One cross shaft drives two pinions that climb toothed racks, and so lifts a loaded cabinet level. All positions are from the shaft's middle.

A worm reducer sits there with a hollow output shaft, bore 25 mm, 92 mm long, keyed 8 × 7. The pinions are centred at ±360 mm, 30 mm wide, bored 20.02 mm and keyed 6 × 6. Outside each pinion a loose spacer, bore 21 mm and 28.3 mm long, reaches to the bearing's inner ring and keeps the pinion from sliding outward. Flange bearings with a 20 mm bore follow; their inner rings reach from 403 to 434 mm, and their balls run at 416 mm.

In the worst climb the reducer gives 52 N m, half to each pinion, and each pinion is pushed sideways with 1.17 kN. The shaft goes into the reducer from one end, and pinions and bearings are fitted afterwards from outside. It turns at 47 rpm in a dusty but closed cabinet. 300 a year.

The shaft must pass through a 25 mm bore, so 25 mm is its largest diameter. I leave bright C45 bar at that size in the middle and turn only the two ends to 20 mm. The step at ±345 mm is the pinion's stop, and everything outside it slides on from the end. The overall length is 872 mm, which ends just beyond the bearings' rings.

The weakest section is the journal under a pinion. The bending moment is 1.17 kN × 56 mm = 66 N m. On the 640 mm³ left beside the keyway that is 102 MPa, and torsion adds little. C45 yields at over three times that, but the sharp step beside the keyway leaves fatigue to be tested.

Three keyways lie on one side, so they are milled in one setting: 4 mm deep and 70 mm long for the reducer, 3.5 mm deep and 28 mm long for the pinions. A pinion's key sees 2.6 kN, about 47 MPa. With the reducer in the middle, both halves twist alike and the pinions stay in step.

The model, in build123d:

```python
"""Pinion shaft."""

import math
from functools import cache
from build123d import *

SIDES = (-1, 1)                                   # near, far
X = Vector(1, 0, 0)
CUT = Mode.SUBTRACT
POLE_Y = 360
PINION_W, SHAFT_D, JOURNAL, SHAFT_HALF = 30, 25, 20, 436
REDUCER_KEY, PINION_KEY = (8, 7, 70), (6, 6, 28)                  # DIN 6885: width, height, length
REDUCER_SLOT, PINION_SLOT = [(w - 0.03, h, length) for w, h, length in (REDUCER_KEY, PINION_KEY)]     # P9: the keys are tapped in
REDUCER_KEYWAY = 4
PINION_KEYWAY = 3.5


def polar(r, angle, centre=(0, 0)):
    return centre[0] + r * math.cos(math.radians(angle)), centre[1] + r * math.sin(math.radians(angle))


def outline(*points):
    """A face through corners (x, y), or (x, y, radius) where rounded."""
    with BuildSketch() as face:
        Polygon(*[p[:2] for p in points], align=None)
        for x, y, r in [p for p in points if len(p) == 3]:
            fillet(face.vertices().sort_by_distance((x, y, 0))[0], r)
    return face.sketch


def stadium(length, width, at=(0, 0), angle=0):
    """A slot whose centres lie at 'at' and 'length' further on."""
    with BuildSketch() as face:
        with Locations(polar(length / 2, angle, at)):
            SlotCenterToCenter(length, width, rotation=angle)
    return face.sketch


def raise_x(face, x0, x1, mode=Mode.ADD):
    """The face is drawn in (y, z)."""
    extrude(Plane.YZ.offset(x0) * face, x1 - x0, dir=X, mode=mode)


def turned(*profile, mode=Mode.ADD, about=Plane.XY):
    """Revolves the profile (radius, z)."""
    revolve(about.location * (Plane.XZ * outline(*profile)), Axis(about.origin, about.z_dir), mode=mode)


def key_outline(size, middle=0):
    width, _, length = size
    return stadium(length - width, width, (0, middle + (width - length) / 2), 90)


@cache
def make_pinion_shaft():
    step, r = POLE_Y - PINION_W / 2, JOURNAL / 2
    half = [(SHAFT_D / 2, step - 0.5), (SHAFT_D / 2 - 0.5, step), (r, step), (r, SHAFT_HALF - 1), (r - 1, SHAFT_HALF), (0, SHAFT_HALF)]
    with BuildPart() as part:
        turned(*half, *[(r, -z) for r, z in half[::-1]])
        raise_x(key_outline(REDUCER_SLOT), SHAFT_D / 2 - REDUCER_KEYWAY, SHAFT_D, CUT)
        for s in SIDES:
            raise_x(key_outline(PINION_SLOT, s * POLE_Y), r - PINION_KEYWAY, SHAFT_D, CUT)
    return part.part


result = make_pinion_shaft()
```
